Please design the piece that carries an exoskeleton's shoulder drive ahead of its swing hinge. Take the hinge's upright axis as datum, at mid-height of its lug: x outward, y backward, z up.

**Hinge.** The lug is 20 mm in radius and 31.96 mm high over its bush flanges. The hinge screw is 12 mm with a 50 mm shoulder. A 6 mm dowel stands in the lug at 14 mm radius; at mid-travel it points along −y, and the arm swings 45° each way.

**Drive.** Its output face lies at x = 21, axis along x at y = −124, z = 0. It has a 20 mm pilot, six M5 and two 5 mm dowels on a 40 mm circle, the dowels above and below the axis, the screws from 30° off them. A 5 mm stop dowel on the drive, at 37 mm radius, reaches 4 mm past that face and travels 184°, centred toward the hinge.

**Load.** 177 N at the drive's axis plus 45 N·m of lifting torque, 82 at the peak. We fit a left and a right one, 200 a year in all.

The arm is a fork at one end and a flange at the other, with their axes square to each other. I mill it from 6061-T6.

The fork is 50 mm high to suit the screw's shoulder, with a 32 mm gap for the lug. Curved slots through both ears, at 14 mm radius, end the swing.

At the drive the pad is 12 mm thick. The drive's stop needs a slot of just over half a circle, whose ends lie 37 mm above and below the axis, outside the 50 mm height. So two ears, 7 mm thick and 42 mm in radius, hold those ends. The slot is 4.5 mm deep, which leaves the dowel 0.5 mm.

A window, 45 × 32 mm, lightens the middle.

Both slots are symmetrical. Turned over, the left arm is the right one.

The model, in CadQuery:

```python
"""Shoulder arm. From the swing hinge, at the origin, to the lift drive's output."""

import math
import cadquery as cq

ARM_OUT, ARM_AHEAD = 21, 124  # from the swing hinge to the lift drive's output face
RANGE = {"swing": (-20, 70), "shoulder": (-32, 152)}
CLEAR = {3: 3.4, 4: 4.5, 5: 5.5, 6: 6.6, 8: 9}
SLIP = 0.02
LEAD, FORK_LEAD = 0.5, 1  # lead-in chamfers
PILOT_D = 20
STOP_R = 37
STOP_SLOT = 4.5


def travel(joint):
    return RANGE[joint][1] - RANGE[joint][0]


EAR_R, EAR_T = 42, 7  # the shoulder arm's ears, which hold the ends of its stop slot
BIG = {"pin": 12, "width": 50, "gap": 32, "nose": 20, "stop_r": 14, "stop_d": 6}  # shoulder swing and hip abduction


def outline(*points):
    """A polygon; a third number rounds that corner."""
    sketch = cq.Sketch().polygon([p[:2] for p in points + points[:1]])
    for x, y, radius in (p for p in points if len(p) > 2):
        sketch = sketch.reset().vertices(cq.selectors.NearestToPointSelector((x, y, 0))).fillet(radius)
    return sketch.reset()


def stop_slot(workplane, radius, middle, half, pin):
    """A curved slot, in which a dowel travels half degrees to each side of middle."""
    half -= math.degrees(0.1 / radius)
    inner, outer = radius - pin / 2 - 0.1, radius + pin / 2 + 0.1

    def at(r, angle):
        return r * math.cos(math.radians(angle)), r * math.sin(math.radians(angle))

    return (
        workplane.moveTo(*at(outer, middle - half))
        .threePointArc(at(outer, middle), at(outer, middle + half))
        .tangentArcPoint(at(inner, middle + half), relative=False)
        .threePointArc(at(inner, middle), at(inner, middle - half))
        .tangentArcPoint(at(outer, middle - half), relative=False)
        .close()
    )


h, pad = BIG["width"] / 2, ARM_OUT - 12
end = -ARM_AHEAD - h
nose = BIG["nose"]

profile = outline(
    (ARM_OUT, end), (ARM_OUT, -44, 40), (nose, -24),
    (nose, nose, nose - 0.01), (-nose, nose, nose - 0.01),
    (-nose, -12, 20), (pad, -76, 40), (pad, end),
)
ears = (
    cq.Workplane("XY")
    .box(EAR_T, -70 - end, 4 * h, centered=(False, False, True))
    .translate((ARM_OUT - EAR_T, end, 0))
)

# The arm's shape as seen along x: a disc that blends into a stem
stem = (
    cq.Workplane("YZ", origin=(-30, -ARM_AHEAD, 0))
    .circle(EAR_R)
    .extrude(60)
    .union(
        cq.Workplane("XY")
        .box(60, ARM_AHEAD + 30, 2 * h, centered=(True, False, True))
        .translate((0, -ARM_AHEAD, 0))
    )
)
joint_y = -ARM_AHEAD + math.sqrt(EAR_R**2 - h**2)
stem = stem.edges(
    cq.selectors.BoxSelector((-1, joint_y - 1, -h - 1), (1, joint_y + 1, h + 1))
).fillet(12)

# The gap between the fork's ears, with a lead-in at its mouth
g = BIG["gap"] / 2
fork_gap = outline(
    (-25, -g, 6.5), (nose - FORK_LEAD, -g), (nose + FORK_LEAD, -g - 2 * FORK_LEAD),
    (nose + FORK_LEAD, g + 2 * FORK_LEAD), (nose - FORK_LEAD, g), (-25, g, 6.5),
)
window = outline((-78, -16, 9), (-33, -16, 9), (-33, 16, 9), (-78, 16, 9))

# The reamed hinge hole, with a lead-in at both ends
r = BIG["pin"] / 2 + 0.01
pin = (
    cq.Workplane("XZ")
    .polyline([(0, -h), (r + LEAD, -h), (r, -h + LEAD), (r, h - LEAD), (r + LEAD, h), (0, h)])
    .close()
    .revolve(360, (0, 0, 0), (0, 1, 0))
)

output = cq.Workplane("YZ", origin=(ARM_OUT, -ARM_AHEAD, 0))
shoulder_stop = stop_slot(output, STOP_R, 0, travel("shoulder") / 2, 5).extrude(-STOP_SLOT)
swing_stop = stop_slot(
    cq.Workplane("XY", origin=(0, 0, -h)), BIG["stop_r"], -90, travel("swing") / 2, BIG["stop_d"]
).extrude(2 * h)

arm = (
    cq.Workplane("XY", origin=(0, 0, -h))
    .placeSketch(profile)
    .extrude(2 * h)
    .union(ears)
    .intersect(stem)
    .cut(cq.Workplane("YZ", origin=(-30, 0, 0)).placeSketch(fork_gap).extrude(60))
    .cut(cq.Workplane("YZ", origin=(-30, 0, 0)).placeSketch(window).extrude(60))
    .cut(shoulder_stop)
    .cut(pin)
    .cut(swing_stop)
)

arm = (
    arm.copyWorkplane(cq.Workplane("YZ", origin=(ARM_OUT, -ARM_AHEAD, 0)))
    .cskHole(PILOT_D, PILOT_D + 2 * LEAD, 90)
    .polarArray(20, 0, 360, 6)
    .hole(CLEAR[5])  # M5
    .polarArray(20, 90, 360, 2)
    .hole(5 + SLIP)  # 5 mm; they carry the torque
)

result = arm
```
